- Backbone of a 66 kg robot that rolls on rebar mesh; with a 3 kg tool it carries 677 N between its axles.
- Datum: plate centre, underside; x forward, y left.
- Underneath: four bearing blocks at x ±225, y −100 and 145, each with two M10 bolts 95 apart and two 5 mm dowels. The shafts lie 33.3 below.
- Wheels of 154 diameter rise past the plate at x ±225: 40 wide at y 200, 82 wide at y −200.
- Two legs pass down through it at x ±(113 to 142), y −24 to 48.5, and slide 110 either way along y.
- On top: two 400 mm rails along y at x ±70, M4 every 60; an arm pedestal at x 246 and 306, y ±60; a 9 kg battery at the rear; electrics and shell posts.
- Also fixed to it, below: the travel motor's bracket, a gear guard, two belt tensioners, two scanner posts, four posts for the shell's tub and five sensors that look down; on top: the slide's rack, home switch and two end stops, a cable chain's post, a box over each wheel and four posts for the carrying handles.
- The shell leaves 655 × 544.
- Wet, dusty; 50 a year.

Everything that must stay aligned meets here, so I use one flat piece: 10 mm 6061, 644 × 536, with 30 mm corners. Laser cutting makes the outline and large openings without tools. The threads, dowel holes and countersinks are then drilled in a jig.

At the underside a wheel's chord is 2 × √(77² − 33.3²) = 139 mm. The 146 mm slots leave 3.5 mm at each end. They are 48 and 88 wide, for 4 and 3 mm beside the wheels. The leg slots are 36 × 304, which leaves at least 5.5 mm past each end of the slide.

The leg slots leave 232 mm of section at x = 128. With the load in the middle, 338 N × 97 mm = 33 N m there, and 33,000/(232 × 10²/6) gives about 9 MPa. The weakest place is at x = 149, where only two necks, 17.6 and 20.9 mm wide, stand between the corners of the leg slot and the wheel slots. If they bear it all, 338 N × 76 mm = 26 N m, and 26,000/(38.5 × 10²/6) gives about 40 MPa; the necks run aslant, and the twist brings that to nearly 50. 6061-T6 yields at about 240. The thickness serves the threads more than the strength: M10 gets a full 10 mm.

The screws into pedestal and posts come through from the far side and are countersunk there.

CAD program (CadQuery, mm):

```python
"""Base plate. z = 0 is its underside."""

import cadquery as cq

CLEAR = {2: 2.4, 2.5: 2.9, 3: 3.4, 4: 4.5, 5: 5.5, 6: 6.6, 8: 9, 10: 11}  # ISO 273 clearance holes
SUNK_HEAD = 2.24  # ISO 10642: head over thread diameter
HANDLE_X = (208, -270)
FLANGE_D = 154
FLANGE_T = 6
TRACK = 400
GROOVE_W = 28
TREAD_W = 70
AXLE_X = 225
BLOCK_Y = (-100, 145)  # places of the pillow blocks, UCP204
PILLOW_BLOCK_E = 95  # bolt spacing
BLOCK_PIN, BLOCK_PINS = (5, 16), [(33, -12), (-33, 12)]  # two dowels in each foot fix the gears' centres and square the axles
PLATE = (644, 536, 10)
IDLER_X = 172
HANGER_Y = -132
BRACKET_Y, BRACKET_SCREWS = 62, (-AXLE_X - 80, -AXLE_X + 5)
RAIL_PITCH = 60
GUIDE_H = 28
RAIL_X = 70
SHIFT = 110
CARRIAGE = (180, 192, 8)
SHIFT_RACK_X = -38
SHIFT_RACK_SCREWS = (-100, 0, 100)
SHAFT_Y = 62
UPRIGHT_T = 10
UPRIGHT_X = CARRIAGE[0] / 2
LEG_X = UPRIGHT_X + UPRIGHT_T + GUIDE_H
LEG_Y = (-24, 48)
BUFFER_H = 10
BUFFER_X = 38
STOP_BLOCK = (24, 26, 20)
STOP_BLOCK_SCREWS = (-7, 7)
TUB_POSTS = [(x, y) for x in (-170, 170) for y in (-255, 255)]
FRONT_POSTS = [(238, -92), (238, 92)]
REAR_POSTS = [(-250, -146), (-250, 146)]
HANDLE_POST_Y = 258
PEDESTAL_X = 276
PEDESTAL_Y = 60
PEDESTAL_SCREWS = (-30, 30)
BATTERY, BATTERY_X = (166, 230, 195), -234
SENSOR_D = 12
LANDING_X = 311
CROSS_BAR_SENSOR = (-300, 150)
HOME_SENSOR = (15, 88)
SCANNER_AT = (312, 259)
SCANNER_POST_Y = 231
WHEEL_SLOT_L, GUIDE_SLOT_W, SUPPORT_SLOT_W = FLANGE_D - 8, GROOVE_W + 2 * FLANGE_T + 8, TREAD_W + 2 * FLANGE_T + 6
BOX_SCREWS = [(81, 17), (-81, -17)]
GUARD_X = (-292, -188)
GUARD_Y = 97.5
GUARD_LUG_OUT = 6
CHAIN_SCREWS = (-8, 8)
CHAIN_POST_Y = 228
RELAY_BOARD_AT = (81, -243)
RELAY_BOARD_HOLES = (122, 36)
UNITS = {"Servo drive": ((118, 34, 76), [(165, -79, 90), (165, 75, 90), (205, -79, 90)]), "Converter": ((100, 34, 30), [(205, 75, 90)]),
         "Computer": ((86, 62, 104), [(285, 120, 90)]), "Contactor": ((48, 40, 56), [(-102, -243, 0), (285, -112, 90)]), "Safety relay": ((60, 36, 50), [(-26, -243, 0)]),
         "Radio": ((90, 44, 26), [(-25, 243, 0)]), "Terminal block": ((90, 30, 32), [(90, 243, 0)])}


def drilled(body, d, spots):
    return body.faces(">Z").workplane(origin=(0, 0, 0)).pushPoints(spots).hole(d)


def countersunk(body, d, spots, face=">Z"):
    """The holes of ISO 10642 screws whose heads lie in that face."""
    if face == "<Z":
        spots = [(x, -y) for x, y in spots]  # seen from below, y runs the other way
    return body.faces(face).workplane(origin=(0, 0, 0)).pushPoints(spots).cskHole(CLEAR[d], SUNK_HEAD * d, 90)


def grid(xs, ys):
    return [(x, y) for x in xs for y in ys]


def either(v):
    return (-v, v)


RAIL_SCREWS = grid(either(RAIL_X), [RAIL_PITCH * k for k in range(-3, 4)])
BLOCK_SCREWS = grid([end * AXLE_X + x for end in (1, -1) for x in either(PILLOW_BLOCK_E / 2)], BLOCK_Y)
HANGER_SCREWS = [(end * IDLER_X + x, HANGER_Y) for end in (1, -1) for x in either(7)]
MOTOR_BRACKET_SCREWS = [(x, BRACKET_Y + UPRIGHT_T / 2) for x in BRACKET_SCREWS]
PEDESTAL_HOLES = grid([PEDESTAL_X + x for x in PEDESTAL_SCREWS], either(PEDESTAL_Y))
HANDLE_POST_SCREWS = grid([at + x for at in HANDLE_X for x in either(10)], either(HANDLE_POST_Y))
BUFFER_Y = SHIFT + STOP_BLOCK[2] + BUFFER_H  # the middle of a fixed stop block
STOP_BLOCK_HOLES = grid([BUFFER_X + x for x in STOP_BLOCK_SCREWS], either(BUFFER_Y))
SCANNER_POSTS = [(end * SCANNER_AT[0], end * SCANNER_POST_Y) for end in (1, -1)]
BATTERY_SCREWS = grid([BATTERY_X + 10, BATTERY_X + 40], either(BATTERY[1] / 2 + 8))
RELAY_BOARD_SCREWS = [(RELAY_BOARD_AT[0] + x, RELAY_BOARD_AT[1] + y) for x, y in grid(either(RELAY_BOARD_HOLES[0] / 2), either(RELAY_BOARD_HOLES[1] / 2))]
CABLE_HOLE, SENSOR_LEAD_HOLE, CABLE_HOLE_D = (-304, -140), (15, 45), 12.5
CABLE_POSTS = [(9, -222), (-131, -222), (-76, 222), (60, 222)]
WHEELS, LANDING_SENSORS = grid(either(AXLE_X), either(TRACK / 2)), grid(either(LANDING_X), either(TRACK / 2))
WHEEL_BOX_SCREWS = [(x + u, y + v) for x, y in WHEELS for u, v in BOX_SCREWS]
BLOCK_PIN_HOLES = [(x + u, y - v) for x, y in grid(either(AXLE_X), BLOCK_Y) for u, v in BLOCK_PINS]
GUARD_SCREWS = [(x + way * GUARD_LUG_OUT, (BRACKET_Y + UPRIGHT_T + GUARD_Y) / 2) for x, way in zip(GUARD_X, (-1, 1))]
CHAIN_SCREW_X = -UPRIGHT_X - UPRIGHT_T / 2
CHAIN_POST_SCREWS = [(CHAIN_SCREW_X, CHAIN_POST_Y + y) for y in CHAIN_SCREWS]


def unit_screws(name):
    (length, _, _), places = UNITS[name]
    return [(cq.Location((x, y, 0), (0, 0, 1), turn) * cq.Location((end, 0, 0))).toTuple()[0][:2]
            for x, y, turn in places for end in either(length / 2 + 5)]


top = PLATE[2]
slot_from, slot_to = LEG_Y[0] - SHIFT - 6, LEG_Y[1] + SHIFT + 6


def slots(spots, length, width, r):
    return cq.Workplane("XY").pushPoints(spots).rect(length, width).extrude(top).edges("|Z").fillet(r)


plate = (
    cq.Workplane("XY")
    .box(*PLATE, centered=(True, True, False))
    .edges("|Z")
    .fillet(30)
    .cut(slots(grid(either(AXLE_X), [TRACK / 2]), WHEEL_SLOT_L, GUIDE_SLOT_W, 5))
    .cut(slots(grid(either(AXLE_X), [-TRACK / 2]), WHEEL_SLOT_L, SUPPORT_SLOT_W, 5))
    .cut(slots(grid(either(LEG_X), [(slot_from + slot_to) / 2]), 36, slot_to - slot_from, 6))
)

threads = {3: RELAY_BOARD_SCREWS, 4: [*RAIL_SCREWS, *CABLE_POSTS, *WHEEL_BOX_SCREWS, *GUARD_SCREWS, *[p for name in UNITS for p in unit_screws(name)]],
           6: BATTERY_SCREWS, 10: BLOCK_SCREWS, SENSOR_D: [CROSS_BAR_SENSOR, HOME_SENSOR]}
for d, spots in {**threads, BLOCK_PIN[0]: BLOCK_PIN_HOLES}.items():
    plate = drilled(plate, d, spots)

plate = countersunk(plate, 5, [*HANGER_SCREWS, *MOTOR_BRACKET_SCREWS])
plate = countersunk(plate, 6, [*TUB_POSTS, *SCANNER_POSTS])
plate = countersunk(plate, 6, [*PEDESTAL_HOLES, *HANDLE_POST_SCREWS, *FRONT_POSTS, *REAR_POSTS], "<Z")
plate = countersunk(plate, 5, [*[(SHIFT_RACK_X, y - SHAFT_Y) for y in SHIFT_RACK_SCREWS], *CHAIN_POST_SCREWS, *STOP_BLOCK_HOLES], "<Z")
plate = drilled(plate, CABLE_HOLE_D, [CABLE_HOLE, SENSOR_LEAD_HOLE, *LANDING_SENSORS])

result = plate
```
